A pool cleaner's 10 mm floating cable enters through a deck 3 mm thick, and owners haul the machine out by it with up to 150 N. This part must pass that pull from the cable's jacket to the deck, and keep the cable from kinking there. The deck's hole is 22 mm across and opens forward through a throat of 20.8 mm; the front shell closes the slot once the part is in. The cable comes straight down on the hole's axis. From 9 mm above the deck's underside it bends sideways at a radius of 31 mm. Under the deck, a rib stands 18.5 mm from the axis on the side that the cable bends to. The part must go in with the cable already through it, since the cable has its plug on. Pool water and sun; 40,000 a year.

The cable arrives with its plug fitted, so nothing can be threaded on. I mould TPU straight onto the jacket, with the cable lying bent in the mould's parting. The bond covers about 64 mm of cable: 150 N over 3.14 x 10 x 64 = 2010 mm² is 0.075 MPa.

Under the deck a flange 33 mm across and 4 thick takes the pull. The open slot leaves it roughly 330 mm² of deck to bear on, about 0.5 MPa. It clears the rib by 2 mm. The 22 mm neck is 3 high, to match the deck, and soft enough to snap through the 20.8 mm throat. A collar above, 2 mm wider in radius, keeps the grommet from dropping through.

An elbow 15 mm across follows the cable's bend to 50 degrees, so the jacket is supported where it would otherwise fold at the flange.

Above the deck owners haul at any angle. If the part ended at its collar, 3.5 mm up, a sideways haul would fold the cable sharply at the collar's mouth. At 150 N, with a second moment of 491 mm⁴ and an estimated 25 MPa for cable and TPU alike, the radius there would be √(25 x 491 / (2 x 150)) = 6 mm. So the same moulding runs on as a tapered sleeve, 40 mm long, 18 mm across at the collar and 12 at the tip. The radius grows with the square of the diameter, to about 21 mm: a bend of two cable diameters, and no longer a fold. A sleeve 14 across at the collar would give only 13.

The model, in build123d:

```python
"""Cable grommet. Moulded onto the cable's jacket, so that its flange takes a pull on the cable to the deck."""

from math import acos, sin, tan
from build123d import *

DECK_Z = 183
DECK_T = 3
CABLE_D = 10
GROMMET_D = 22
CABLE_BEND = 31
BEND_Z = 192
ANCHOR_D = 33
ANCHOR_T = 4
ANCHOR_ANGLE = 50
SLEEVE = (18, 12, 40)  # keeps the cable from kinking above the collar: width at its root and its tip, and length
Y = Vector(0, 1, 0)


def plan(z):
    return Plane.XY.offset(z)


def outline(plane, corners):
    """The closed wire through the corners, rounded where they have a radius."""
    marks = []
    for a, b, c in zip([corners[-1], *corners], corners, [*corners[1:], corners[0]]):
        p = Vector(*b[:2])
        if len(b) < 3:
            marks.append([p])
            continue
        back, on = (Vector(*a[:2]) - p).normalized(), (Vector(*c[:2]) - p).normalized()
        half = acos(back.dot(on)) / 2
        reach = b[2] / tan(half)
        marks.append([p + back * reach, p + (back + on).normalized() * (b[2] / sin(half) - b[2]), p + on * reach])
    marks = [[plane.from_local_coords(p) for p in m] for m in marks]
    edges = []
    for m, following in zip(marks, [*marks[1:], marks[0]]):
        edges += [Edge.make_three_point_arc(*m)] if len(m) > 1 else []
        edges += [Edge.make_line(m[-1], following[0])] if (m[-1] - following[0]).length > 1e-6 else []
    return Wire(edges)


def sketch(plane, corners):
    return Face(outline(plane, corners))


def along_cable(d, start, end):
    """A round body about the cable's bend under the deck, between two angles from where the bend begins."""
    middle = Axis((-CABLE_BEND, 0, BEND_Z - DECK_Z), Y)
    return Solid.revolve(Face(Wire.make_circle(d / 2, plan(BEND_Z - DECK_Z))).rotate(middle, start), end - start, middle)


r, flange, top = GROMMET_D / 2, ANCHOR_D / 2, DECK_T + 3.5
root, tip, length = SLEEVE
with BuildPart() as grommet:
    revolve(sketch(Plane.XZ, [(0, -ANCHOR_T), (flange, -ANCHOR_T, 1), (flange, 0), (r, 0), (r, DECK_T), (r + 2, DECK_T), (r + 1.8, DECK_T + 2, 1),
                              (root / 2, top, 3), (tip / 2, top + length), (0, top + length)]), Axis.Z)
    add(along_cable(CABLE_D + 5, 15, ANCHOR_ANGLE))
    # the cable is straight above its bend
    add([along_cable(CABLE_D, 0, 90), Solid.make_cylinder(CABLE_D / 2, length, plan(BEND_Z - DECK_Z))], mode=Mode.SUBTRACT)

result = grommet.part
```
